Design the propeller that turns anticlockwise, seen from above, on a ducted indoor drone. It mounts under a hanging motor. Take the motor bell's lower face as z = 0, up positive.

The bell is 10.5 mm across and 5.1 mm tall, with three cooling windows in its face between radii of 1.8 and 4.2 mm. A ground 1 mm shaft stands out 2.1 mm below the face. The duct's bore is 43.4 mm. Spokes pass above, down to about z 2 at the duct's edge and rising towards the motor. The battery's top is at z -4, from 17.9 mm radius outward.

It must give 0.4 N upward at full throttle, at about 33,000 rpm, with up to 3.2 mN·m from the motor. Blades get knocked, so pilots replace propellers often and want no small screws. Two go on each craft: 100,000 a year.

Blades that get knocked should bend, not snap, and must fill thin edges in the mould. PA6 does both. Four blades on a 40 mm circle leave 1.7 mm to the duct.

The pitch falls from 45 degrees at the root to 19 at the tip, as blade speed rises. Thickness runs from 1 mm at the root to 0.7 mm outboard, with a 0.4 mm trailing edge.

A cup 4.1 mm deep fits over the bell, which brings the blades up beside the motor and away from the battery. Four light ribs steady it there. The torque goes through a centre boss with a 0.93 mm bore, pressed on the shaft. The bore's tolerance is ±0.045 mm; at its loosest, 0.02 mm of interference still holds roughly 7 mN·m, to be tested. Thrust pushes the cup's floor against the bell, so no screw is needed.

Three windows in the floor pass air to the motor's own. The shape draws in a two-plate mould.

CAD program (CadQuery, mm):

```python
"""Propeller CCW."""

import math
import cadquery as cq

DRAFT = 1
RIB_ARC, RIB_CLEAR = 24, 0.06  # the ribs of the moulded press fits: their width in degrees, and the play a side between them
PROP_R, BLADES = 20, 4
HUB_R, HUB_DEPTH, HUB_FLOOR = 6.35, 4.1, 1.1
HUB_GRIP, HUB_GRIP_DEPTH, HUB_FLARE = 0.06, 2.8, 0.04  # ribs midway between the blades steady the cup on the bell
PROP_BOSS_D, PROP_BOSS_H, PROP_GRIP = 3.4, 2.1, 0.07  # the boss is pressed on the 1 mm shaft, and carries the torque
HUB_WINDOW = (2.2, 4.6, 1.8)  # inner and outer radius, width of the spokes between them
BLADE_ROWS = [(5.6, 6, 45, 1.5, 1), (8.5, 7.5, 36, 1.7, 0.85), (12, 8.2, 28, 1.7, 0.7), (15.5, 7.4, 23, 1.5, 0.7), (18.2, 5.6, 20, 1.2, 0.7), (PROP_R - 0.1, 3.5, 19, 1, 0.7)]
BLADE_CAMBER, BLADE_NOSE, BLADE_TAIL = 0.05, 0.25, 0.3  # shares of the chord: the camber, the round nose, the tapered tail
BLADE_EDGE = 0.4
SHAFT_D = 1
BELL_D = 10.5


def drafted(height, angle=DRAFT):
    return height * math.tan(math.radians(angle))


def turned(*profile, arc=360):
    """A round piece from its half section (radius, z)."""
    return cq.Workplane("XZ").polyline(profile).close().revolve(arc, (0, 0, 0), (0, 1, 0))


def add_around(body, piece, count, start=0):
    """Join count copies of a piece to the body, evenly spaced about z."""
    for k in range(count):
        body = body.union(piece.rotate((0, 0, 0), (0, 0, 1), start + k * 360 / count))
    return body


def grip_rib(d, grip, length):
    """A rib along z that grips a part of diameter d in a bore that clears it; it ramps off at the top, where it comes in."""
    face, wall = (d - grip) / 2, d / 2 + RIB_CLEAR
    return turned((face, 0), (wall + 0.2, 0), (wall + 0.2, length), (wall, length), (face, length - 0.6), arc=RIB_ARC)


def blade_point(row, x, side=0):
    """A point of a blade's aerofoil: x runs from 0, the leading edge, to 1; side is 1 above, -1 below and 0 on the camber line.
    The nose is an ellipse and the tail a parabola; the thickness is laid off along the mould's pull."""
    radius, chord, pitch, height, thickness = row
    along, camber = (0.5 - x) * chord, 4 * BLADE_CAMBER * chord * x * (1 - x)
    c, s = math.cos(math.radians(pitch)), math.sin(math.radians(pitch))
    nose, tail = max(0, 1 - abs(x) / BLADE_NOSE), max(0, 1 - (1 - x) / BLADE_TAIL)
    half = (thickness * math.sqrt(1 - nose**2) - (thickness - BLADE_EDGE) * tail**2) / 2
    return cq.Vector(radius, along * c - camber * s, along * s + camber * c + height + side * half / c)


def blade_section(row, steps=10):
    """From the trailing edge under the blade, round its nose, and back over its top."""
    points = [blade_point(row, (k / steps) ** 2, 1 if k > 0 else -1) for k in range(-steps, steps + 1)]
    return cq.Wire.assembleEdges([
        cq.Edge.makeSpline(points, parameters=list(range(len(points)))),
        cq.Edge.makeLine(points[-1], points[0]),
    ])


def make_propeller_ccw():
    bore, boss, cup = (SHAFT_D - PROP_GRIP) / 2, PROP_BOSS_D / 2, BELL_D / 2 + RIB_CLEAR
    # The cup's floor stops on the bell cap, and the thrust pushes it home
    body = turned((bore + 0.15, 0), (cup, 0), (cup, HUB_GRIP_DEPTH), (cup + HUB_FLARE, HUB_DEPTH), (HUB_R, HUB_DEPTH), (HUB_R - drafted(HUB_DEPTH + HUB_FLOOR, 0.6), -HUB_FLOOR),
                  (boss + 0.3, -HUB_FLOOR), (boss - 0.2, -PROP_BOSS_H), (bore, -PROP_BOSS_H), (bore, -0.25))
    body = add_around(body, grip_rib(BELL_D, HUB_GRIP, HUB_GRIP_DEPTH), BLADES, 180 / BLADES - RIB_ARC / 2)
    blade = cq.Workplane(obj=cq.Solid.makeLoft([blade_section(row) for row in BLADE_ROWS]))
    body = add_around(body, blade, BLADES)
    windows = (
        cq.Sketch()
        .circle(HUB_WINDOW[1])
        .circle(HUB_WINDOW[0], mode="s")
        .parray(HUB_R / 2, 0, 360, 3)
        .rect(HUB_R, HUB_WINDOW[2], mode="s")
        .reset()
        .vertices()
        .fillet(0.7)
        .reset()
    )
    return body.cut(cq.Workplane("XY").placeSketch(windows).extrude(-PROP_BOSS_H))


result = make_propeller_ccw()
```
